Four M3 screws of a small arm's foot pass through a 3 mm plastic wall, and something behind the wall must take their threads and spread the pull of a 2 N m servo stall; one is needed a year. Beside the screws the wall has a cable slot, 19 mm wide and 74 mm high, and from its lower corner on the screws' side the screws lie 7.5 and 26.5 mm away from the slot and 34 and 70 mm up. The part should find its own place by that slot, leave at least 12 mm of its width to the cables, not stand out of the wall's front, where the foot lies flat, and stay within 34 mm of the slot's edge, where a post begins. A strip of soft foam is glued to the wall's back from 31.5 mm on.

Loose nuts would pull into the sheet and could not be held once the body is closed. One block takes all four threads: 37.6 x 51 mm and 7 mm thick, in PETG, with 4 mm holes for 6 mm long heat-set inserts. It ends 31.5 mm from the slot's edge, where it just meets the foam. At a stall the upper or the lower pair of screws, 36 mm apart, is pulled with about 2 / 0.036 = 56 N, or 28 N a screw, and the block spreads this over its whole face.

A tongue 5.9 mm wide and 56.8 mm high stands in the slot's lower corner with 0.2 mm of play on both edges. It locates the block while it is glued on, so the inserts meet the wall's holes. It leaves 12.9 mm for the cables and ends 0.5 mm behind the wall's front, so the arm's foot seats on the wall and not on the tongue.

The block is printed lying on the tongue's side, and the tongue's front edges are chamfered for entry.

CAD program (OpenSCAD, mm):

```openscad
// Backing block. Takes the screws of the arm's foot behind the wall; its tongue stands in the lower corner of the wall's slot, and locates it.
// The origin is on the arm's shoulder axis, 45 in front of the wall: x points forward out of the wall, y from the screws toward the slot, z up.
// The wall's front is at x = -45, and the slot's lower corner at y = 21.5, z = -60.

$fn = 96;

eps = 0.01;
FIT = 0.2;
LEAD_IN = 0.5;
PANEL = 3;
ARM_SLOT_X = [-70, -51];
ARM_SLOT_Z = [106, 180];
CASE_UP = 10;
COLLAR_H = 1.6;
SPLINE_H = 3.8;
SPLINE_TOP = CASE_UP + COLLAR_H + SPLINE_H;
HORN_TOP = SPLINE_TOP + 1.2;
HORN_T = 2;
ARM_X = -91.5;
SHOULDER_OUT = 45;
SHOULDER_Z = 166;
SERVO_Y = 8;  // the shoulder servo's ears, from the origin
PLATE = 5;
GAP = 0.5;
NEAR_Y = SERVO_Y + HORN_TOP - HORN_T;  // inner face of the foot's side plate, which is PLATE thick; the block ends level with its outer face
CHEEK_BACK = -63;
CHEEK_NECK = -3;
BASE_Z = [-36, 14];
INSERT_D = 4;  // hole of an M3 heat-set insert
BLOCK_T = 7;

wall = -SHOULDER_OUT - PANEL;
slot_side = ARM_SLOT_X[0] - ARM_X;
slot_low = ARM_SLOT_Z[0] - SHOULDER_Z;

module block(xs, ys, zs) {
    translate([0, 0, zs[0]])
        linear_extrude(zs[1] - zs[0])
            polygon([[xs[0], ys[0]], [xs[1], ys[0]], [xs[1], ys[1]], [xs[0], ys[1]]]);
}

// Stands in the slot, with a lead-in around its front face.
module tongue() {
    front = -SHOULDER_OUT - GAP;
    ys = [slot_side + FIT, NEAR_Y + PLATE];
    zs = [slot_low + FIT, CHEEK_NECK];
    inset = [LEAD_IN, -LEAD_IN];
    hull() {
        block([CHEEK_BACK, front - LEAD_IN], ys, zs);
        block([CHEEK_BACK, front], ys + inset, zs + inset);
    }
}

module insert_holes() {
    for (y = [-5, 14], z = [10, -26])
        translate([wall + eps, y, z])
            rotate([0, -90, 0])
                cylinder(d = INSERT_D, h = BLOCK_T + 2 * eps);
}

difference() {
    union() {
        block([wall - BLOCK_T, wall], [-10, NEAR_Y + PLATE], [BASE_Z[0], BASE_Z[1] + 1]);
        tongue();
    }
    insert_holes();
}
```
